On a motor's plain 6 mm shaft, this part turns at 3,000 rpm and holds a flexible ball bearing oval, 0.17 mm out at two lobes and as far in between them. Taking z = 0 at its face inside the gear, the bearing has a 25 mm bore, a 4.4 mm wide inner ring with a 1 mm wall centred at z = 3.8, and a snap cage from 28.1 to 30.9 mm in diameter that starts at z = 1.2 and can creep forward off the balls; the gear's rear face lies at z = 8.3 and the unit ends at z = 13.3. A 2 mm wide key stands 0.8 mm out of the shaft from z = 7 to 13, a 10 mm stop washer may bear at z = 0.5, thrust is about 75 N either way, torque peaks near 0.5 N m before losses, and 20,000 are needed yearly.

One piece of C45 carries oval, hub and bore, so no coupling adds play. It is turned from bar, and bore and oval are finished in one set-up to keep them true to each other.

The oval averages 25.006 mm. That light press puts 210,000 x 0.006/25 = 50 MPa into the bearing's inner ring. A 26.5 mm shoulder locates the ring, and a 29 mm lip, 0.8 mm thick, stops the cage 0.4 mm from its place.

The shaft has no shoulder, so two M3 set screws take the thrust. They sit at z = 10.8 in the 14 mm hub, clear of the gear's rear face. One bears on the key, the other on the shaft at 90° to it. The keyway is broached right through, 2 mm wide and 1 mm deep. A 0.5 mm recess seats the stop washer.

CAD program (FreeCAD, mm):

```python
"""Wave generator cam. The one-piece oval cam with its keyed hub; z = 0 is the face inside the cup."""

import FreeCAD as App
import Part
from FreeCAD import Vector

RING_END_Y = 36
LENGTH = 41
EDGE = 0.3  # lead-in chamfer
WAVE = 0.17  # the cam stands out by this at the two lobes, and in by it between them; the rim follows it, less the bearing's play
CAM_D, CAM_PRESS = 25, 0.006  # the flexible bearing's bore, and the cam's mean oversize (k5): 50 MPa in the ring, whose balls stay free
BEARING_W = 6
INNER_RING_W = 4.4
BEARING_SETBACK = 1.5  # of the outer ring, from the circular spline's end face
BALL_Y = RING_END_Y - BEARING_SETBACK - BEARING_W / 2
LIP_D, LIP_H = 29, 0.8  # keeps the cage from walking off the balls
CAM_SHOULDER_D, CAM_SEAT_Z = 26.5, 1.6
CAM_Y = BALL_Y - INNER_RING_W / 2 - CAM_SEAT_Z
CAM_LENGTH = LENGTH - CAM_Y
CAM_HUB_D = 14
CAM_RECESS_D, CAM_RECESS = 22, 0.5
SHAFT_D = 6  # H7, for the motor's shaft
KEY_W = 2
KEYWAY_R = 4
SET_THREAD = 3
SET_SCREW_Y = 38.5
SET_SCREW_ANGLES = (0, 90)

Z_AXIS = Vector(0, 0, 1)


def half_section(*corners):
    """The face of a turned piece, from its (diameter, z) corners."""
    points = [Vector(d / 2, 0, z) for d, z in corners]
    return Part.Face(Part.makePolygon(points + points[:1]))


def rims(shape, *corners):
    """The circular edges at these (diameter, z) corners."""
    circles = [e for e in shape.Edges if isinstance(e.Curve, Part.Circle)]
    return [e for e in circles
            if any(abs(2 * e.Curve.Radius - d) + (e.Curve.Center - Vector(0, 0, z)).Length < 0.001
                   for d, z in corners)]


def oval(mean_d):
    """The half axes of a circle that the cam has bent; the lobes lie along x."""
    return mean_d / 2 + WAVE, mean_d / 2 - WAVE


ellipse = Part.Ellipse(Vector(0, 0, CAM_SEAT_Z), *oval(CAM_D + CAM_PRESS))
cam = Part.Face(Part.Wire(ellipse.toShape())).extrude(Vector(0, 0, INNER_RING_W))
cam = cam.makeChamfer(EDGE, [max(cam.Edges, key=lambda e: e.CenterOfMass.z)])

turned = half_section(
    (0, CAM_RECESS), (CAM_RECESS_D, CAM_RECESS), (CAM_RECESS_D, 0), (LIP_D, 0), (LIP_D, LIP_H),
    (CAM_SHOULDER_D, LIP_H), (CAM_SHOULDER_D, CAM_SEAT_Z), (CAM_HUB_D, CAM_SEAT_Z),
    (CAM_HUB_D, CAM_LENGTH), (0, CAM_LENGTH)).revolve(Vector(0, 0, 0), Z_AXIS, 360)
cam = cam.fuse(turned).removeSplitter()

cam = cam.cut(Part.makeCylinder(SHAFT_D / 2, CAM_LENGTH + 2, Vector(0, 0, -1)))
cam = cam.makeChamfer(EDGE, rims(cam, (SHAFT_D, CAM_RECESS), (SHAFT_D, CAM_LENGTH), (CAM_HUB_D, CAM_LENGTH)))

cam = cam.cut(Part.makeBox(KEYWAY_R, KEY_W, CAM_LENGTH + 2, Vector(0, -KEY_W / 2, -1)))

set_hole = Part.makeCylinder(SET_THREAD / 2, CAM_HUB_D, Vector(0, 0, SET_SCREW_Y - CAM_Y), Vector(1, 0, 0))
for angle in SET_SCREW_ANGLES:
    cam = cam.cut(set_hole.rotated(Vector(0, 0, 0), Z_AXIS, angle))

result = cam
Part.show(result)
```
